This box carries the switch, fuses and plug of an 11 kg overhead busway unit. Indoor use; 3,000 a year.

Datum: x from mid-plane, y back from the door face, z from the lower hanger's outer face.

- End plates, 238 wide, at z 21 and 299: M5 threads at x ±109, y 36/128.
- Back, outer face y 163, as (x, z): plug opening 92 × 90 at (0, 221.5). M5 threads (±30, 167.5/275.5), (±78, 242/280), (−101/−75, 52.5). M5 clearance (±87, 97/221). Pin tenons: 8 mm (0, 291), 6 mm (67, 75/175).
- Earth lug, 13 wide: M4 (88, 82.7); must not turn.
- Interlock arm, 3 × 24, x 102.5: rises from z 164.4 to 203.
- Sides, as (y, z): bail (79, 203), journal 30 right, 12 left; left M4 threads (67/91, 203). Right pawl tenon 6 (19, 141), spring eye (94, 118). Shield M4 clearance (19, 192).
- Closed conduit entries: right 50.4 (123, 65), 34.9 (62, 65); left 28.2 (62, 65).

Nearly every neighbour fastens to the back or sides, so these are one U-shaped piece and their holes share one blank. It is 1.5 mm S235, turret-punched, folded and powder coated.

The sheet is too thin for useful threads, so each M5 thread is a clinch nut in a 6.4 mm hole. Lips 17 mm wide turn in at both ends to carry the end plates' nuts.

Each conduit entry is sheared 1 mm into the 1.5 mm wall. It stays shut but can be knocked out. Each has one size, so the installer must use the wall where that size is.

Two pegs, 13.4 mm apart and 0.85 mm high, keep the 13 mm earth lug from turning without another screw.

Powder coat insulates, and so far nothing keeps it off the earth lug's seat. That leaves the earth path to one M4 screw and its nut. Before coating, a patch 26 mm wide and 30 mm high must be masked on the back's inner face, centred on (88, 76), so that the lug sits on bare steel.

The same coat lies under the two ground plates, which bond the box to the busway from the M5 threads at (±78, 242/280). There, a patch 15 mm wide and 58 mm high must be masked on the back's outer face for each plate, centred on (±78, 261). The plates' feet are painted too, and must be left bare to match. The model below still lacks all of these masked patches.

The interlock slot is 5 × 65.6 mm. That is the arm's 24 mm height plus its 38.6 mm travel, with 3 mm to spare. The bail's journal hole is 30.3 mm, for running play.

The part in CadQuery (millimetres):

```python
"""Body."""

from math import cos, radians, sin
import cadquery as cq


def polar(radius, angle, centre=(0, 0)):
    return centre[0] + radius * cos(radians(angle)), centre[1] + radius * sin(radians(angle))


def about(width, centre=0):
    return centre - width / 2, centre + width / 2


def both(*points):
    """A right half, completed by its mirror image."""
    return [(-x, y) for x, y in reversed(points)] + list(points)


SHEET = 1.5
RUNNING = 0.3
TENON_HOLE = 6.1
DRIVE_TENON_HOLE = 8.1
M4_HOLE = 4.5
M5_HOLE = 5.5
M4_CLINCH = 5.4
M5_CLINCH = 6.4
SIDE, BACK, MID, HEIGHT, LIP = 119, 163, 160, 278, 17
LOW, HIGH, WALL, INSIDE = MID - HEIGHT / 2, MID + HEIGHT / 2, SIDE - SHEET, BACK - SHEET
PLATE_SCREWS = [(x, y) for x in (-109, 109) for y in (36, 128)]
KNOCKOUT_H = 1
KNOCKOUTS = [(1, (123, 65), 50.4), (1, (62, 65), 34.9), (-1, (62, 65), 28.2)]  # side, place, conduit 1-1/2, 1 and 3/4 inch
SPARE_HOLES = [(89, 161), (93, 149)]
SHIELD_EAR = (19, 192)
PEG = 5
JOURNAL = 30
BAIL = (79, 203)
BAIL_SWING = 40
ROTOR = (110, 159)
LIFT_R = 60
LIFTER = polar(LIFT_R, -BAIL_SWING, BAIL)
TRUNNION = 12
TRUNNION_SCREWS = [(0, -12), (0, 12)]
PAWL = (19, 141)
PAWL_ANCHOR = (94, 118)
LIFT = BAIL[1] - LIFTER[1]
SLIDE_STUDS = [(67, 75), (67, 175)]
FORK_X = 102.5
FORK_W = 24
LINK_W = 13
FRAME_FOOT = (87, 62)
FRAME_SCREWS = [(i * FRAME_FOOT[0], ROTOR[1] + k * FRAME_FOOT[1]) for i in (1, -1) for k in (1, -1)]
LUG_SCREW = 13
NEUTRAL = (-88, 78.5)
NEUTRAL_EARS = both((13, -26))
EARTH = (88, 82.7)
EARTH_PEGS, EARTH_PEG_H = [(x, EARTH[1] - LUG_SCREW) for x in about(LINK_W + PEG + 0.4, EARTH[0])], 0.85
NEUTRAL_SCREWS = [(NEUTRAL[0] + x, NEUTRAL[1] + z) for x, z in NEUTRAL_EARS]
STAB_Z = 221.5
STAB_SCREWS = [(x, z) for x in (-30, 30) for z in (-54, 54)]
WINDOW = (92, 90)
GUIDE_Z = 291
GROUND_Z = 261
GROUND_SCREWS = [(78, -19), (78, 19)]
BACK_SCREWS = [(x, STAB_Z + z) for x, z in STAB_SCREWS] + [(x, GROUND_Z + z) for x, z in both(*GROUND_SCREWS)]


def block(x, y, z):
    size = [b - a for a, b in (x, y, z)]
    return cq.Workplane("XY").box(*size, centered=False).translate((x[0], y[0], z[0]))


def boss(plane, d, *points, span=(-400, 400)):
    return (
        cq.Workplane(plane)
        .workplane(offset=span[0])
        .pushPoints(points)
        .circle(d / 2)
        .extrude(span[1] - span[0])
    )


bend = 2 * SHEET

# side walls with their lips at top and bottom
depth = (SHEET, BACK - 4)
sides = (
    block((-SIDE, SIDE), depth, (LOW, HIGH)).edges("|Y").fillet(bend)
    .cut(block((-WALL, WALL), depth, (LOW + SHEET, HIGH - SHEET)).edges("|Y").fillet(bend - SHEET))
    .cut(block(about(2 * (SIDE - LIP)), depth, (LOW, HIGH)))
)

# back, bent forward into the side walls
height = (LOW + bend, HIGH - bend)
wrap = (
    block((-SIDE, SIDE), (SHEET, BACK), height).edges("|Z and >Y").fillet(bend)
    .cut(block((-WALL, WALL), (SHEET, INSIDE), height).edges("|Z and >Y").fillet(bend - SHEET))
)

body = sides.union(wrap).union(block(about(2 * (SIDE - bend - 1)), (INSIDE, BACK), (LOW, HIGH)))

for side, at, d in KNOCKOUTS:  # each is sheared part way in, and stays shut
    body = body.union(boss("YZ", d, at, span=(side * SIDE, side * (WALL - KNOCKOUT_H))))
    body = body.cut(boss("YZ", d, at, span=(side * SIDE, side * (SIDE - KNOCKOUT_H))))

body = (
    body
    .cut(boss("XY", M5_CLINCH, *PLATE_SCREWS))
    .cut(boss("YZ", M4_HOLE, SHIELD_EAR))
    .cut(boss("YZ", 3.5, PAWL_ANCHOR, *SPARE_HOLES, span=(0, SIDE)))
    .cut(boss("YZ", TENON_HOLE, PAWL, span=(0, SIDE)))
    .cut(boss("YZ", JOURNAL + RUNNING, BAIL, span=(0, SIDE)))
    .cut(boss("YZ", TRUNNION + 0.2, BAIL, span=(-SIDE, 0)))
    .cut(boss("YZ", M4_CLINCH, *[(BAIL[0] + y, BAIL[1] + x) for x, y in TRUNNION_SCREWS], span=(-SIDE, -WALL)))
    .cut(boss("XZ", M5_CLINCH, *BACK_SCREWS, *NEUTRAL_SCREWS))
    .cut(boss("XZ", M5_HOLE, *FRAME_SCREWS))
    .cut(boss("XZ", DRIVE_TENON_HOLE, (0, GUIDE_Z)))
    .cut(boss("XZ", TENON_HOLE, *SLIDE_STUDS))
    .cut(boss("XZ", M4_CLINCH, EARTH))
    .union(boss("XZ", PEG, *EARTH_PEGS, span=(-BACK, EARTH_PEG_H - INSIDE)))  # they keep the earth lug from turning
    .cut(boss("XZ", PEG, *EARTH_PEGS, span=(-BACK, EARTH_PEG_H - BACK)))
    .cut(block(about(WINDOW[0]), (INSIDE, BACK), about(WINDOW[1], STAB_Z)))
    .cut(block(about(5, FORK_X), (INSIDE, BACK), about(FORK_W + LIFT + 3, LIFTER[1] + LIFT / 2)))
)

result = body
```
